A mahogany board, 35 mm thick, rests at its front on a steel beam and is held there by one M12 socket head bolt. Design the piece between bolt, board and beam.

- Beam: flat, 25 mm wide, with a 13 mm hole.
- Gap between the beam's top and the board's underside: 6 mm. Two thin cables run through it beside the bolt.
- Bolt head: 18 mm across, above the board.
- Load: 392 N down from the board, and up to 200 N upward if someone lifts the cart by it.
- The wood swells and shrinks with the seasons; the bolt must stay tight and must not crush it.
- The board is taken off for repairs, so the piece should stay in it.
- One a year.

A bolt that squeezes wood goes slack when the wood shrinks. So the bolt clamps only steel: a sleeve runs right through the board, stands 0.3 mm proud on top and takes the bolt's head on its end. The shank is 18 mm across, the same as the head, so the head does not press on wood.

Below, a flange 25 mm across and 6 mm thick sets the gap and matches the beam's width. The board rests on its ring, 234 mm² outside the shank's hole: 392 N gives 1.7 MPa, which mahogany bears across the grain.

Upward load goes through glue round the shank. 200 N over 18 x π x 35 = 1980 mm² is only 0.1 MPa, and the glue keeps the sleeve in the board when it comes off.

It is turned from 304 bar with a 13 mm bore, parted off and faced.

The part in FreeCAD (millimetres):

```python
"""Plank sleeve. Glued through the plank; z = 0 is the face of the flange on which the plank lies."""

import FreeCAD as App
import Part
from FreeCAD import Vector

CLEAR = {3: 3.4, 4: 4.5, 6: 6.6, 8: 9, 10: 11, 12: 13}  # clearance holes by thread
EDGE = 0.5
FINE_EDGE = 0.3
FLANGE_D, FLANGE_T = 25, 6  # the plank sleeve's flange, between beam and plank
SHANK_D = 18
SHANK_PROUD = 0.3
PLANK_T = 35


def profile(points):
    """A closed outline; its points are (radius, height) of a piece turned about z."""
    corners = [Vector(x, 0, z) for x, z in points]
    return Part.Face(Part.makePolygon(corners + corners[:1]))


b, r, f, top = CLEAR[12] / 2, SHANK_D / 2, FLANGE_D / 2, PLANK_T + SHANK_PROUD
piece = profile([(b, -FLANGE_T), (f - EDGE, -FLANGE_T), (f, EDGE - FLANGE_T), (f, 0), (r, 0), (r, top - FINE_EDGE), (r - FINE_EDGE, top), (b, top)]).revolve(Vector(0, 0, 0), Vector(0, 0, 1), 360)

result = piece
Part.show(result)
```
